On a rake's hitch frame, each leg stands on a cross tube and then leans inward. The knee needs stiffening against sideways racking. Design the stiffener: two a frame, 3,000 a year.

Measure from the tube's axis and the frame's centre. The tube's flat top is 25 mm up. The leg is 8 mm plate with its inner face 243 mm out. At about 83 mm up it bends inward and rises at 38 degrees, with a 10 mm radius inside the bend. A weld bead runs round the tube where it meets the leg. A bolted socket takes up the tube out to 94 mm from centre.

If the top link pulls 15 degrees off line, it pushes the frame's top sideways with 560 N, 310 mm above the tube's axis. The parts get wet and muddy.

The leg is thin in the direction of this push. At the tube's top, 560 N × 285 mm shared by two legs is 80 N m each, or about 100 MPa in an upright 74 mm wide and 8 mm thick. The larger trouble is that it flexes there like a hinge. A flat plate across the corner makes the knee a stiff triangle.

It is 8 mm S355, the leg's own thickness, laser cut with no bends. The foot runs along the tube from 180 to 235 mm from centre, well clear of the socket. The upper edge follows the underside of the slope in to 205 mm.

Two corners are relieved. A 12 mm radius clears the leg's bend, and an 8 mm clip passes over the bead round the tube. The gusset is welded to tube and leg, then powder coated with the frame.

The part in OpenSCAD (millimetres):

```openscad
// Gusset. Drawn flat: x runs out from the frame's centre, y up from the tube's axis.

$fn = 96;

PLATE = 8;
PLATE_R = 10;
TUBE = 50;
FRAME_W = 502;
LEG_SLOPE = 38;
KNEE_Z = 85;
KNEE_Y = (FRAME_W - PLATE) / 2;
GUSSET_FOOT = 180;
GUSSET_TOP = 205;
GUSSET_CLIP = 8;

// Height of a leg's underside at a distance y from the frame's centre.
function under_slope(y) =
    KNEE_Z + (KNEE_Y - y) * tan(LEG_SLOPE) - PLATE / 2 / cos(LEG_SLOPE);

// Points of an arc about c, from angle a0 to a1.
function arc(c, r, a0, a1) =
    let (n = ceil($fn * abs(a1 - a0) / 360))
    [for (i = [0 : n]) let (a = a0 + (a1 - a0) * i / n) c + r * [cos(a), sin(a)]];

wall = FRAME_W / 2 - PLATE;
foot = TUBE / 2;

module gusset() {
    r = PLATE_R + 2;  // clears the bend
    turn = 90 - LEG_SLOPE;  // from the wall to the leg
    linear_extrude(PLATE)
        polygon(concat(
            [
                [GUSSET_FOOT, foot],
                [wall - GUSSET_CLIP, foot],  // clears the bead round the tube
                [wall, foot + GUSSET_CLIP],
            ],
            arc([wall - r, under_slope(wall) - r * tan(turn / 2)], r, 0, turn),
            [[GUSSET_TOP, under_slope(GUSSET_TOP)]]
        ));
}

gusset();
```
